This part joins the right thigh cuff of a worn lifting frame to the flat aluminium bar that runs down the outer front of the thigh. Taking the cuff's axis and mid-height as datum, it is riveted to a shell of 84 mm outer radius by four 3 mm rivets, 4° behind straight outward and 63° further forward, 48 mm above and below the middle; the bar is 7.9 mm thick and about 22 mm wide, its mid-plane 87 mm outboard, its front edge 67 mm ahead at mid-height and leaning 14° forward toward the top, with an M5 thread 8.5 mm deep in that edge 15 mm above the middle for a hand knob with an 18 mm stud. From 46 mm above the middle the bar stands upright, up to its end at 87 mm, and it goes in from below, that end first. The cuff pulls with up to 200 N, in dust and gloves, and 150 parts are needed a year.

The bar stands off a round cuff at a lean, so the part has to blend a curved flange into a slanted pocket. Printed in PA12 powder, that hollow shape needs no tool, which matters at 150 a year of one hand.

The flange is 2 mm thick and follows the shell for 72°, over 119 mm of height. With the load shared, each rivet hole bears 50 N / (3.2 × 2) = 8 MPa.

The bar passes through slots 8.4 mm wide in the pocket's end walls, 0.5 mm more than its thickness, so it slides in by hand. The knob then draws its edge against the front wall, which takes up the play fore and aft. That wall is about 9 mm thick, and a 19 mm boss brings the knob's seat to 11 mm from the bar. The outer wall needs only 2 mm, and has two slots.

The bar's own slots run 31.5 mm back from its front edge, because the bar's upright end takes up 31 mm on its way through. At the foot of the pocket they leave a skin of 1 mm at the rear outer corner, where powder needs about 0.8 mm; slots of 33 mm would leave only 0.4 mm there.

The part in CadQuery (millimetres):

```python
"""Thigh fairing right, drawn for the left leg and mirrored: in the result x points outward, y forward and z up, and the cuff's axis and mid-height lie at (-103, -42, -88)."""

import math
import cadquery as cq

CLEAR = {2.5: 2.9, 3: 3.4, 4: 4.5, 5: 5.5, 6: 6.6, 8: 9}
RIVET_HOLE = 3.2
THIN_SHELL = 2
KNEE_AT = (16, -54, -263)
BAR_T = 7.94
THIGH_BAR = [(15, -1, 4), (15, -40, 60), (-13, -150, 60), (-15, -206, 5), (7, -206, 5), (9, -152, 60), (37, -42, 60), (37, -1, 4)]
THIGH_AXIS = (103, -42, -88)
THIGH_R = 82
THIGH_KNOB_SEAT = 11
THIGH_RIVETS = [(a, z) for a in (121, 184) for z in (-48, 48)]
FAIRING_SLOTS = [([(6, -118), (-11, -131)], 3.5), ([(-20, -60), (-21, -78)], 1.5)]


def polar(r, angle):
    return r * math.cos(math.radians(angle)), r * math.sin(math.radians(angle))


def corners(points, z):
    """A polygon at height z through (u, v) or (u, v, radius), its corners rounded."""
    spots, runs = [cq.Vector(p[0], p[1], z) for p in points], []
    for k, p in enumerate(points):
        here = spots[k]
        if len(p) < 3:
            runs.append((here, None, here))
            continue
        back = (spots[k - 1] - here).normalized()
        on = (spots[(k + 1) % len(spots)] - here).normalized()
        half = back.getAngle(on) / 2
        leg = p[2] / math.tan(half)
        middle = here + (back + on).normalized() * (p[2] / math.sin(half) - p[2])
        runs.append((here + back * leg, middle, here + on * leg))
    edges = []
    for k, (start, middle, end) in enumerate(runs):
        if middle is not None:
            edges.append(cq.Edge.makeThreePointArc(start, middle, end))
        following = runs[(k + 1) % len(runs)][0]
        if (following - end).Length > 1e-6:
            edges.append(cq.Edge.makeLine(end, following))
    return cq.Wire.assembleEdges(edges)


def lofted(*outlines):
    return cq.Workplane(obj=cq.Solid.makeLoft(list(outlines)))


def rounded_panel(r0, r1, a0, a1, z0, z1, corner):
    """A curved panel with rounded corners."""
    middle = (a0 + a1) / 2
    return (
        cq.Workplane("XY", origin=(0, 0, z0))
        .moveTo(*polar(r1, a0))
        .threePointArc(polar(r1, middle), polar(r1, a1))
        .lineTo(*polar(r0, a1))
        .threePointArc(polar(r0, middle), polar(r0, a0))
        .close()
        .extrude(z1 - z0)
        .edges("%LINE and (not |Z)")
        .fillet(corner)
    )


THIGH_KNOB = (
    cq.Location((KNEE_AT[0], *THIGH_BAR[6][:2]))
    * cq.Location((0, 0, 0), (1, 0, 0), -math.degrees(math.atan2(28, 110)))
    * cq.Location(cq.Plane((0, 0, -32), (1, 0, 0), (0, 1, 0)))
)  # on the bar's front edge


def make_thigh_fairing():
    """The hollow pocket that the thigh bar runs through; the knob draws the bar against its front wall."""
    r = THIGH_R + THIN_SHELL
    knob = cq.Plane(THIGH_KNOB)

    part = lofted(*[
        corners([(x, front, 8), (x, -14, 30), (18.5, -42, 1), (40, -10, 5), (52, 18, 3), (26, front, 8)], z)
        for z, x, front in ((-150, 7, 19), (-46, 2, 45))
    ])
    part = part.cut(cq.Workplane("XY", origin=THIGH_AXIS).circle(r + 1).extrude(80, both=True))
    part = part.union(rounded_panel(r, r + THIN_SHELL, 116, 188, -64, 55, 8).translate(THIGH_AXIS))
    part = part.union(cq.Workplane(knob).workplane(offset=1).circle(9.5).extrude(THIGH_KNOB_SEAT - 1))

    part = part.cut(lofted(*[
        corners([(x, front, 2), (x, -13, 20), (17.5, -32, 2), (50, -32), (50, front - 16), (32, front, 2)], z)
        for z, x, front in ((-145, 9, 11), (-51, 4, 35))
    ]))
    part = part.cut(cq.Workplane(knob).rect(BAR_T + 0.5, 200).extrude(-31.5))  # just passes the bar's upright end; deeper, it would thin the skin at the foot
    part = part.cut(cq.Workplane(knob).circle(CLEAR[5] / 2).extrude(THIGH_KNOB_SEAT))

    for ((y0, z0), (y1, z1)), half in FAIRING_SLOTS:
        length = math.hypot(y1 - y0, z1 - z0) + 2 * half
        angle = math.degrees(math.atan2(z1 - z0, y1 - y0))
        part = part.cut(
            cq.Workplane("YZ")
            .center((y0 + y1) / 2, (z0 + z1) / 2)
            .slot2D(length, 2 * half, angle)
            .extrude(14)
        )
    for angle, z in THIGH_RIVETS:
        part = part.cut(
            cq.Workplane("YZ", origin=(r + THIN_SHELL, 0, z))
            .circle(RIVET_HOLE / 2)
            .extrude(-5)
            .rotate((0, 0, 0), (0, 0, 1), angle)
            .translate(THIGH_AXIS)
        )
    return part


result = make_thigh_fairing().mirror("YZ")
```
